If a magnet's bond ever fails, the magnet must not slide out of the back of this motor's rotor. The part that prevents it fits on a steel ring, 145 mm across, which ends in a spigot 140.94 mm in diameter and 2 mm long. The magnets end level with the spigot's tip and lie between diameters of 131 and 136.94 mm, north and south in turn. A still core of 130 mm diameter starts at the same level inside them, and still fins begin 5.5 mm behind. The rotor turns at up to 3,400 rpm in rain and dust. Make 1,200 a year.

Steel would short the flux between neighbouring north and south magnets at their ends, so the rim is aluminium 6061. It is turned from tube and parted off in one set-up, then anodised.

The section is an L. One leg goes over the ring's spigot, with a 141 mm bore that leaves 0.03 mm all round for adhesive. The other is a lip 1 mm thick that reaches inward behind the magnets to a 131.6 mm bore. It covers nearly all of their 3 mm thickness and still runs 0.8 mm clear of the core.

The outside is 145 mm, flush with the ring, and 3 mm wide. That leaves 4.5 mm to the fins. Screws would find little room in a section this small, and the load is only what a loose magnet might press on the lip, so a bond is enough.

The model, in CadQuery:

```python
"""Rear rim. z runs forward from the motor's mounting face; the spigot's tip and the magnets' ends lie at z = 20."""

import cadquery as cq

BELL_D = 145
BREAK = 0.3  # broken edges
RING_END = 22
RIM_W = 3
RIM_SEAT_D = 141
RIM_BORE = 131.6
CORE_Z = 20
RIM_Z = RING_END - RIM_W

r, seat, bore = BELL_D / 2, RIM_SEAT_D / 2, RIM_BORE / 2
rim = (
    cq.Workplane("XZ")
    .polyline([(bore, RIM_Z), (r - BREAK, RIM_Z), (r, RIM_Z + BREAK), (r, RING_END), (seat + BREAK, RING_END),
               (seat, RING_END - BREAK), (seat, CORE_Z), (bore, CORE_Z)])
    .close()
    .revolve(360, (0, 0, 0), (0, 1, 0))
)

result = rim
```
